The front part of the deck needs support along each side. The deck's frame has a steel side rail, 10 mm thick and 55 mm high, and a steel cross tube, 40 mm square, that meets the rail 458 mm behind the rail's front end. The tops of both are level and carry a 3 mm steel cover.

Your piece fills the run from the rail's front end to the cross tube, on the rail's inner side. The cart's weight reaches the cover through a rubber strip, 85 mm wide, whose outer edge is 20.5 mm inside the rail. Count on 1.7 N per mm of length, 770 N in all. The lift carries the frame by its rails. With the deck down, a bulkhead crosses 48 mm below the rail's top, and the drive unit's plate comes within 46 mm of the rail. Indoor use, with wet wiping. 100 a year.

I use square tube, 40 × 40 × 3 in S235, sawn to 458 mm. Its width reaches 19.5 mm under the rubber strip, where the cover hands the load to it, and stops 6 mm short of the drive unit's plate. Its height matches the cross tube, and the flat side lies against the rail for welding.

The weld passes the load to the rail all along its length. The strip's middle lies 63 mm inside the rail, so the load also twists the rail, with 770 × 63 = 49 N m. The closed tube takes that with 49 000 / (2 × 37² × 3) = 6 N/mm².

Both ends are cut square and the piece has no holes. The rear end is closed by the cross tube; the front end stays open for a plug. It is coated together with the frame.

CAD program (CadQuery, mm):

```python
"""Front stringer, built upright: z runs back along the rail, whose front end is at z = 235."""

import cadquery as cq

BULKHEAD_T = 10
MID_Y = 690
BACK_Y = 1325
GUIDE_OUT = 23
GUIDES_Y = (MID_Y + GUIDE_OUT, BACK_Y - BULKHEAD_T - GUIDE_OUT)
RAIL_Y = (235, 1588)
TUBE, TUBE_WALL, TUBES_Y = 40, 3, (*GUIDES_Y, 1405)  # TUBES_Y: middles of the frame's cross tubes
STRINGERS_Y = ((RAIL_Y[0], TUBES_Y[0] - TUBE / 2), (TUBES_Y[0] + TUBE / 2, TUBES_Y[1] - TUBE / 2))


def slab(wide, deep, z0, z1, r):
    return (
        cq.Workplane("XY")
        .workplane(offset=z0)
        .rect(wide, deep)
        .extrude(z1 - z0)
        .edges("|Z")
        .fillet(r)
    )


def square_tube(z0, z1):
    inside = TUBE - 2 * TUBE_WALL
    return slab(TUBE, TUBE, z0, z1, 2 * TUBE_WALL).cut(slab(inside, inside, z0, z1, TUBE_WALL))


result = square_tube(*STRINGERS_Y[0])
```
